The rear half of a palm-sized toy robot's torso houses its batteries and closes, at the seam y = 0, on a front shell with two 1.7 × 6 mm screws at x 10.5, z 17 and x −6, z 36.7 (mm, z from the floor, y rearward). It half encloses a 6.4 mm neck journal at z 44.1 to 45.2, hip posts of 3.7 mm along x at z 24.5, 4.4 mm square shoulder posts at x ±14.3, z 37.5, rising outward at 17.5 degrees, and a gearbox 10.8 wide; through neck and hips it passes its share of 50 N pressed on the head. Two of its ribs stop the neck's rear lug, 3.8 wide and reaching 7.2 from the axis, at 16 degrees either way, and take their share of a 0.34 N·m twist of the head. Three LR44 cells, 11.6 × 5.4, lie along x, centred at y 7.2, z 33.5, with 1.2 mm at each end for a spring contact 5 wide, under a 19 mm wide hatch held by a tab at z 39.8 and an M1.6 screw and nut at z 25; 200,000 a year.

Batteries, contacts and hatch go in from behind and the mechanism from the seam, so the shell is an ABS moulding pulled rearward: the cavity forms the cells' trough, the core the inside.

The trough's radius is 5.9 for a cell of 5.8, and it is 18.6 long for a row of 16.2, which leaves the 1.2 that each contact needs. Ribs beside each contact stop the cells 0.25 past their place, so a knock cannot flatten the spring. A 2.5 mm slot lets each contact's tail through to the inside for its wire. A cell put in backwards is charged by the other two and may leak or burst, so the trough's floor is marked with a + at x 6, a − at x −6 and, below the +, "3 × 1.5 V", clear of the 4 mm wide ribbon that lifts the middle cell out. The marks are sunk 0.2, since a cell has only 0.1 of room round it, and leave 0.8 of the floor.

Outer walls are 1.2. Above the window for the hatch's tab the housing's roof rises by 0.75 to keep that: level, it would leave only 0.46 there, 4.3 wide, beside the lip that holds the hatch. Where the trough and the lower screw's tube root in them, the corners have a radius of 0.6 against cracking. Screw heads sink in wells of 3.7. A nut of the full 3.2 across flats presses into its hexagon of 3.17; ISO 4032 allows 3.02, and so small a nut lies loose until the gearbox is in, whose horn stands 0.2 in front of it and keeps it there. The window behind the hatch's lip leans 3.5 degrees, because core and cavity shut on each other there. Half seats in the seam trap neck, hips and shoulder posts without further fixings.

The part in FreeCAD (millimetres):

```python
"""Torso rear."""

import math
import FreeCAD as App
import Part
from FreeCAD import Vector

WALL = 1.2
SHUT_OFF = 3.5  # lean of a hidden edge at which the mould's halves close on each other
COVE = WALL / 2  # radius of an inside corner
PLAY, RUN = 0.1, 0.2  # where pieces only sit or run on steel, and where moulded ones run on each other
FRONT, REAR = -1, 1  # the shells part at y = 0
SIDES = LEFT, RIGHT = 1, -1
SCREW_HEAD = 3.2
SCREW_HOLE = 1.9
SCREW_WELL = 3.7
BOSS, TUBE, SEAT, SPIGOT = 3.8, 5.6, 1.0, 0.5  # SEAT: plastic under a head; SPIGOT: how far a boss enters its mate
HEAD_FLOOR = 47.9  # z of the floor inside the head, over which the neck post's upper flange lies
TORSO = [(4, 14, 14.4, 4, 13.1, 4), (12, 14, 13.6, 4, 13.1, 4), (18, 14, 13, 3.8, 12.6, 3.6), (20.5, 14, 13, 3.4, 12.2, 3.1), (22.3, 14, 13.9, 3, 12, 2.7),
         (24.3, 14.2, 15.1, 2.7, 12, 2.4), (27, 15, 16, 2.7, 12, 2.3), (30.5, 15.5, 16.2, 2.7, 12, 2.3), (34, 15.3, 15.6, 2.7, 11.8, 2.3),
         (38, 14.4, 14.1, 2.6, 11.4, 2.3), (41.3, 13, 12.2, 2.5, 10.6, 2.2), (43, 11.5, 10.9, 2.3, 9.8, 2.1), (44.2, 10.3, 10.2, 2.1, 9.2, 2), (46, 9.6, 9.7, 2, 8.7, 2)]
TORSO_TOP = 45.2
ARCH_Z = 12.1  # the sides and the back stop above the drive wheels
TORSO_SCREWS = [(10.5, 17, 0), (-6, 36.7, -1.3)]  # x, z and the y at which the bosses meet
CELL_H = 5.4
CELLS = 3
CELL_Y, CELL_Z, BAY_R, BAY_X, BAY_WALL = 7.2, 33.5, 5.9, 9.3, 1.0
PACK_Y, PACK = 14.3, [(10.8, 41), (10.8, 26.6), (8, 23.9), (3.6, 21.9)]  # its back, and its outline in x, z
PACK_DEEP, PACK_DRAFT, PACK_SEAMS = 10, 3, (27.4, 39.2)
PACK_ROOF = [(13.4, 9.6, 40.9), (7, 6.8, 43.8)]  # y, half width, z
PACK_RISE = [(3, 41.75), (4.5, 41)]  # x, z: the outline rises here, to keep a full wall over the window for the hatch's tab
HATCH_T, HATCH = 1.1, [(9.5, 39.8), (9.5, 28.6), (7.9, 26.6), (4.6, 26.6), (3.2, 22.9)]
HATCH_SCREW_Z, HATCH_SINK, HATCH_BOSS = 25, 1.0, 5.2
HATCH_SCREW_L = 4
HATCH_TAB = (4, 0.7, 1.2)
NUT_AF, NUT_H = 3.2, 1.3  # ISO 4032 M1.6
CONTACT_TAIL = 2.4
CELL_STOP = (0.25, 3, 4)  # ribs beside each leaf stop the cells this far past their place, at 890 MPa; the ribs' near and far sides
BAY_BACK = CELL_Y - BAY_R - BAY_WALL
MARK_W, MARK_DEEP = 0.25, 0.2
MARKS = [[(7, 0), (5, 0)], [(6, 1), (6, -1)], [(-5, 0), (-7, 0)],  # + and -, as strokes in x and z from the cells' axis; seen from behind, +x is on the left
         [(7.3, -1.7), (6.65, -1.7), (6.65, -3.1), (7.3, -3.1)], [(7.2, -2.4), (6.65, -2.4)],  # 3
         [(6.15, -2.15), (5.65, -2.65)], [(5.65, -2.15), (6.15, -2.65)],  # times
         [(5.15, -1.7), (5.15, -3.1)], [(4.7, -3.1), (4.7, -3.1)],  # 1 and its point
         [(3.65, -1.7), (4.3, -1.7), (4.3, -2.4), (3.65, -2.4), (3.65, -3.1), (4.3, -3.1)],  # 5
         [(3.2, -1.7), (2.8, -3.1), (2.4, -1.7)]]  # V
NECK_D = 6.4
NECK_Z = (42.7, 44.1, TORSO_TOP, 46.05, HEAD_FLOOR + 0.15, 49.1)  # fork and flange, journal, collar, key, flange
NECK_LUG, NECK_STOP = (3.8, 7.2, 0.3), 16  # width, reach and corner of the two lugs; the turn at which they meet the torso's ribs
HIP_Z = 24.5
HIP_POST = 3.7
HIP_RIB, HIP_HUB = (9.4, 10.5), 7.8
SHOULDER, SPLAY = (14.3, 37.5), 17.5
PIVOT_NECK = 4.4
SHOULDER_SEAT = 1.7
CASE_X = 5.4


def bearing(a, b):
    return math.degrees(math.atan2(b[1] - a[1], b[0] - a[0]))


def slope(angle):
    return math.tan(math.radians(angle))


CASE_SCREWS = [(-9.6, 13), (9.2, 14.6)]


def outline(points, y, grow=0.0):
    """A closed wire at y, grown outward, round anticlockwise corners: (x, z) if sharp, (x, z, radius) if round."""
    corners = [Vector(p[0], y, p[1]) for p in points]
    ways = [(b - a).normalize() for a, b in zip(corners, corners[1:] + corners[:1])]
    bends = []
    for k, (corner, point) in enumerate(zip(corners, points)):
        u, w = ways[k - 1], ways[k]
        p = corner + Vector(u.z + w.z, 0, -u.x - w.x) * (grow / (1 + u.dot(w)))
        r = point[2] + math.copysign(grow, u.x * w.z - u.z * w.x) if len(point) > 2 else 0
        if r > 0:
            half = u.getAngle(w) / 2
            reach = r * math.tan(half)
            bends.append([p - u * reach, p + (w - u).normalize() * (r / math.cos(half) - r), p + w * reach])
        else:
            bends.append([p])
    edges = []
    for a, b in zip(bends, bends[1:] + bends[:1]):
        if len(a) == 3:
            edges.append(Part.Arc(*a).toShape())
        edges.append(Part.LineSegment(a[-1], b[0]).toShape())
    return Part.Wire(edges)


def taper(points, y, length, draft):
    """A prism along y from an outline at y, which widens by draft."""
    return Part.makeLoft([outline(points, y), outline(points, y + length, abs(length) * slope(draft))], True, True)


def post(at, way, d, length, draft=0.5):
    """A round boss or hole, d across at its start, that widens along way."""
    if draft:
        return Part.makeCone(d / 2, d / 2 + length * slope(draft), length, Vector(*at), Vector(*way))
    return Part.makeCylinder(d / 2, length, Vector(*at), Vector(*way))


def rib(x, z, y, side, length=22, draft=0.5):
    """A rib along y that spans x and z at its free edge y, and thickens toward the wall on that side."""
    (x0, x1), (z0, z1) = sorted(x), sorted(z)
    return taper([(x0, z0), (x1, z0), (x1, z1), (x0, z1)], y, side * length, draft)


def block(x, y, z):
    (x0, x1), (y0, y1), (z0, z1) = sorted(x), sorted(y), sorted(z)
    return Part.makeBox(x1 - x0, y1 - y0, z1 - z0, Vector(x0, y0, z0))


def both(half):
    """An outline, anticlockwise, from its +x half given from the top down."""
    return [*half[::-1], *((-p[0], *p[1:]) for p in half if p[0])]


def sums(steps):
    """Running totals of the steps, from 0."""
    run = [0]
    for h in steps:
        run.append(run[-1] + h)
    return run


def smooth(rows, count):
    """Rows at even steps on curves through the given ones, without overshoot."""
    steps = [math.dist(a[:3], b[:3]) for a, b in zip(rows, rows[1:])]
    rates = [[(v - u) / h for u, v in zip(a, b)] for a, b, h in zip(rows, rows[1:], steps)]
    slopes = [rates[0], *([2 * p * q / (p + q) if p * q > 0 else 0 for p, q in zip(a, b)] for a, b in zip(rates, rates[1:])), rates[-1]]
    run, out = sums(steps), []
    for i in range(count):
        s = run[-1] * i / (count - 1)
        k = min(sum(r <= s for r in run), len(steps)) - 1
        t, h = (s - run[k]) / steps[k], steps[k]
        out.append([(1 + 2 * t) * (1 - t) ** 2 * a + t * (1 - t) ** 2 * h * p + t * t * (3 - 2 * t) * b + t * t * (t - 1) * h * q
                    for a, b, p, q in zip(rows[k], rows[k + 1], slopes[k], slopes[k + 1])])
    return out


def spline(points, start, end):
    """The smooth cubic that passes the points at parameters 0, 1, 2 and so on, with these derivatives at its ends."""
    second, last_but_one = points[0] + start * (1 / 3), points[-1] - end * (1 / 3)
    poles = [p * 12 for p in points[1:-1]]
    poles[0] = poles[0] - second * 3
    poles[-1] = poles[-1] - last_but_one * 3
    pivots = [7.0, *[8.0] * (len(poles) - 2), 7.0]
    for i in range(1, len(poles)):
        poles[i] = poles[i] - poles[i - 1] * (2 / pivots[i - 1])
        pivots[i] -= 4 / pivots[i - 1]
    poles[-1] = poles[-1] * (1 / pivots[-1])
    for i in range(len(poles) - 2, -1, -1):
        poles[i] = (poles[i] - poles[i + 1] * 2) * (1 / pivots[i])
    curve = Part.BSplineCurve()
    curve.buildFromPolesMultsKnots([points[0], second, *poles, last_but_one, points[-1]], [4, *[1] * (len(points) - 2), 4],
                                   [float(i) for i in range(len(points))], False, 3)
    return curve


def bow(z, half, depth, full, lean=1.5, past=1.0, count=8):
    """A level section that bulges by depth toward the rear and starts past behind the middle plane. Its flanks lean in for draft."""
    fine = [(half + past * slope(lean), -past)]
    for k in range(201):
        c, s = (abs(f(k * math.pi / 400)) ** (2 / full) for f in (math.cos, math.sin))
        deep = depth * s
        fine.append(((half - deep * slope(lean)) * c * (k < 200), deep))
    run = sums(math.dist(a, b) for a, b in zip(fine, fine[1:]))
    quarter = []
    for k in range(count):
        s = run[-1] * k / count
        i = sum(r <= s for r in run) - 1
        quarter.append([u + (v - u) * (s - run[i]) / (run[i + 1] - run[i]) for u, v in zip(fine[i], fine[i + 1])])
    points = [Vector(-a, b, z) for a, b in [*quarter, fine[-1], *((-a, b) for a, b in quarter[::-1])]]
    ways = [Vector(slope(lean), end, 0).normalize() * (run[-1] / count) for end in (1, -1)]
    return Part.Wire([spline(points, *ways).toShape(), Part.LineSegment(points[-1], points[0]).toShape()])


def thinned(rows, wall):
    """Rows (z, size, size, ...) with a wall taken off their two sizes."""
    near = zip(rows[:1] + rows[:-1], rows[1:] + rows[-1:])
    return [(r[0], *(r[i] - wall * math.hypot(1, (b[i] - a[i]) / (b[0] - a[0])) for i in (1, 2)), *r[3:]) for r, (a, b) in zip(rows, near)]


def trunk(gap=0.0):
    """The rear half of the torso, gap outside its skin."""
    rows = [(*r[:2], *r[4:]) for r in TORSO]
    return Part.makeLoft([bow(*r, past=1 - gap / 3) for r in smooth(thinned(rows, -gap), 22)], True, False, False, 8)


def screw_seat(x, z, y, well=SCREW_WELL):
    """In a rear shell: the socket for the front boss's spigot, the screw's hole and the well for its head."""
    return [post((x, y - 1, z), (0, 1, 0), BOSS - 0.5 + PLAY, 1 + SPIGOT, 0), post((x, y - 1, z), (0, 1, 0), SCREW_HOLE, 4, 0), post((x, y + SPIGOT + SEAT, z), (0, 1, 0), well, 18)]


def shoulder(side, shape):
    """The shape, moved from the shoulder's own frame to its place."""
    turn = App.Rotation(Vector(0, 1, 0), -side * SPLAY) * App.Rotation(Vector(0, 0, 1), 0 if side == LEFT else 180)
    return shape.transformed(App.Placement(Vector(side * SHOULDER[0], 0, SHOULDER[1]), turn).toMatrix())


def torso_trim(top=TORSO_TOP, flat=PLAY, inner=False):
    """The collar's top and the shoulders' flats, with draft; the wheel arches and the lower edge, which lean further."""
    def x(z):
        return SHOULDER[0] - flat / math.cos(math.radians(SPLAY)) - (z - SHOULDER[1]) * slope(SPLAY)

    flats = taper(both([(x(top), top), (x(20), 20), (x(20), 0)]), -2, 22, -0.6)
    return flats if inner else flats.common(taper(both([(25, 50), (25, ARCH_Z)]), -2, 22, -SHUT_OFF))


def torso_room(rooted):
    """The inside of the torso shell, less the ribs that hold the gearbox and stop the neck. Where bodies are rooted in its wall, the corners round them and under the collar are rounded."""
    y, z = CASE_SCREWS[1]
    width, reach, corner = NECK_LUG
    stop = (width / 2 - corner) * math.cos(math.radians(NECK_STOP)) + (reach - corner) * math.sin(math.radians(NECK_STOP)) + corner
    cradle = rib((-CASE_X - 1.4, CASE_X + 1.4), (z - 0.5, z + 0.5), y, REAR, 8)
    cradle = cradle.cut(block((-CASE_X - PLAY, CASE_X + PLAY), (0, y + 2.2 + PLAY), (0, 30)))
    cradle = cradle.cut(block((-CASE_X - 2, 0), (0, y + (SCREW_HEAD + PLAY) / 2), (0, 30)))  # clears the screw's head

    room = trunk(-WALL).common(torso_trim(NECK_Z[1], SHOULDER_SEAT, True))
    ceiling = max(room.Faces, key=lambda f: f.CenterOfMass.z)
    room = room.makeFillet(COVE, [max(ceiling.Edges, key=lambda e: e.Length)])
    for body in rooted:
        room = room.cut(body)
        skin = max(room.Faces, key=lambda f: f.Area)
        roots = []
        for e in skin.Edges:
            middle = Part.Vertex(e.valueAt((e.FirstParameter + e.LastParameter) / 2))
            if body.distToShape(middle)[0] < 0.01:
                roots.append(e)
        room = room.makeFillet(COVE, roots)
    room = room.cut(cradle)
    room = room.cut([rib((s * HIP_RIB[0], s * HIP_RIB[1]), (HIP_Z - 3.2, HIP_Z + 3.2), -2, REAR, 18) for s in SIDES])
    return room.cut([rib((s * stop, s * (stop + WALL)), (NECK_Z[0], TORSO_TOP), reach - 2, REAR, 8) for s in SIDES])


def torso_seats():
    """Half bores in the seam: neck, hip posts and room for the legs' hubs; and the squares of the shoulders' posts."""
    key = (-(PIVOT_NECK + PLAY) / 2, (PIVOT_NECK + PLAY) / 2)
    seats = [post((0, 0, NECK_Z[1] - 0.5), (0, 0, 1), NECK_D + RUN, 3, 0), post((-12, 0, HIP_Z), (1, 0, 0), HIP_POST + 0.15, 24, 0)]
    for s in SIDES:
        seats += [shoulder(s, block((-SHOULDER_SEAT - 0.5, 1), key, key)), post((s * 11, 0, HIP_Z), (s, 0, 0), HIP_HUB + 0.5, 6, 0)]
    return seats


def pack():
    """The battery housing; its roof rises to the collar."""
    housing = taper(both([(x, z, 1.2) for x, z in PACK_RISE + PACK]), PACK_Y, -PACK_DEEP, PACK_DRAFT)
    housing = housing.makeFillet(0.6, max(housing.Faces, key=lambda f: f.CenterOfMass.y).Edges)
    roof = [outline(both([(half, z, 1.5), (PACK[0][0] - 0.2, PACK[0][1] - 0.8), (PACK[0][0] - 0.2, CELL_Z)]), y) for y, half, z in PACK_ROOF]
    housing = housing.fuse(Part.makeLoft(roof, True, True)).removeSplitter()
    for z in PACK_SEAMS:  # false seams
        core = [Vector(x, y, z - 0.2) for x, y in both([(PACK[0][0] - 1, PACK_Y - 0.3), (PACK[0][0] - 0.25, PACK_Y - 1), (PACK[0][0] + 0.4, 0)])]
        core = Part.Face(Part.makePolygon(core + core[:1])).extrude(Vector(0, 0, 0.4))
        housing = housing.cut(block((-15, 15), (-15, 15), (z - 0.2, z + 0.2)).cut(core))
    return housing


def bay(gap=0.0):
    """The cells' trough, gap larger, open to the rear; its ends, on which the contacts bear, are the thicker."""
    end = BAY_X + gap * WALL / BAY_WALL
    r = BAY_R + gap
    wide = r + 16 * slope(0.6)
    s = slope(0.6)  # sine of the flanks' lean
    c = math.sqrt(1 - s * s)
    x = -end - 1
    low, high = Vector(x, CELL_Y - r * s, CELL_Z - r * c), Vector(x, CELL_Y - r * s, CELL_Z + r * c)
    low_end, high_end = Vector(x, CELL_Y + 16 - wide * s, CELL_Z - wide * c), Vector(x, CELL_Y + 16 - wide * s, CELL_Z + wide * c)
    profile = Part.Wire([Part.Arc(high, Vector(x, CELL_Y - r, CELL_Z), low).toShape(), Part.LineSegment(low, low_end).toShape(),
                         Part.LineSegment(low_end, high_end).toShape(), Part.LineSegment(high_end, high).toShape()])
    trough = Part.Face(profile).extrude(Vector(2 * (end + 1), 0, 0))
    trough = trough.common(rib((-end, end), (20, 45), CELL_Y - BAY_R - 2, REAR, 20))
    return trough.makeFillet(COVE, [e for e in trough.Edges if abs(e.CenterOfMass.x) > BAY_X - 1 and e.CenterOfMass.y < PACK_Y + 1])


def hatch_outline(y, gap):
    return outline(both([(x, z, 1.3 if z < HATCH[0][1] - 1 and x < 5 else 0) for x, z in HATCH]), y, gap)


def hatch_seat():
    seat = Part.Face(hatch_outline(PACK_Y - HATCH_T, PLAY)).extrude(Vector(0, 3, 0))
    y = PACK_Y - HATCH_SINK - SEAT
    boss = Part.Face(hatch_outline(y, PLAY)).extrude(Vector(0, 2, 0))
    boss = boss.common(post((0, y, HATCH_SCREW_Z), (0, 1, 0), HATCH_BOSS + 2 * PLAY, 2, 0))
    return seat.fuse(boss).removeSplitter()


NUT_Y = PACK_Y - HATCH_SINK - HATCH_SCREW_L + NUT_H  # the face that the nut bears on; the thread leaves the nut before it meets the hatch
TAB_WINDOW = ((-HATCH_TAB[0] / 2 - 0.15, HATCH_TAB[0] / 2 + 0.15), (CELL_Z + 3.9, HATCH[0][1] + HATCH_TAB[1] + PLAY))


def tab_window(length=13):
    """The way from inside the torso to the back of the lip that the hatch's tab hooks behind."""
    return rib(*TAB_WINDOW, PACK_Y - HATCH_T, FRONT, length, SHUT_OFF)


past, near, far = CELL_STOP
trough = bay().cut([rib((s * (CELLS * CELL_H / 2 + past), s * (BAY_X + 0.6)), (CELL_Z + k * near, CELL_Z + k * far), CELL_Y + 2, FRONT, 9) for s in SIDES for k in (-1, 1)])

room = torso_room([bay(BAY_WALL), *(post((x, -2, z), (0, 1, 0), TUBE, 18) for x, z, y in TORSO_SCREWS if not y)])
back = SHOULDER_SEAT + WALL + 1.5 * PLAY  # a rib backs each shoulder's post while its screw is driven
room = room.cut([shoulder(s, rib((-back - 1, -back), (0.4, 3), -2 * s, s, 12)) for s in SIDES])
room = room.cut(post((0, NUT_Y - NUT_H, HATCH_SCREW_Z), (0, 1, 0), 5.8, 5))

# polarity and voltage, sunk evenly in the trough's round floor
strokes = []
for line in MARKS:
    for a, b in zip(line, line[1:]):
        length = math.dist(a, b) + MARK_W
        stroke = Part.makeBox(length, 4, MARK_W, Vector(-length / 2, 0, -MARK_W / 2))
        place = App.Placement(Vector((a[0] + b[0]) / 2, 0, CELL_Z + (a[1] + b[1]) / 2), App.Rotation(Vector(0, -1, 0), bearing(a, b)))
        strokes.append(stroke.transformed(place.toMatrix()))
marks = strokes[0].multiFuse(strokes[1:]).removeSplitter()
marks = marks.common(post((-8, CELL_Y, CELL_Z), (1, 0, 0), 2 * (BAY_R + MARK_DEEP), 16, 0))

shell = trunk().fuse(pack()).removeSplitter()
shell = shell.common(torso_trim())
shell = shell.cut(room)
shell = shell.common(block((-30, 30), (0, 30), (0, 60)))
shell = shell.fuse([post((x, y, z), (0, 1, 0), TUBE, 5) for x, z, y in TORSO_SCREWS if y]).removeSplitter()
shell = shell.cut([trough, hatch_seat(), *torso_seats()])
shell = shell.cut(marks)
for x, z, y in TORSO_SCREWS:
    shell = shell.cut(screw_seat(x, z, y))
shell = shell.cut(tab_window())
for s in SIDES:  # slots for the contacts' tails, bevelled where those are folded
    wall = BAY_X + 0.02
    tail = CONTACT_TAIL + PLAY
    slot = [Vector(s * x, y, CELL_Z - tail / 2) for x, y in ((wall - 1, 3), (wall - 1, BAY_BACK - 0.5), (wall + 0.8, BAY_BACK - 0.5), (wall, BAY_BACK + 0.3), (wall, 3))]
    shell = shell.cut(Part.Face(Part.makePolygon(slot + slot[:1])).extrude(Vector(0, 0, tail)))
nut_r = (NUT_AF / 2 - 0.015) / math.cos(math.radians(30))
nut = [(nut_r * math.cos(math.radians(a)), HATCH_SCREW_Z + nut_r * math.sin(math.radians(a))) for a in range(0, 360, 60)]
shell = shell.cut(Part.Face(outline(nut, NUT_Y)).extrude(Vector(0, -3, 0)))
shell = shell.cut(post((0, NUT_Y - 1, HATCH_SCREW_Z), (0, 1, 0), 1.8, 4, 0))

result = shell.removeSplitter()
Part.show(result)
```
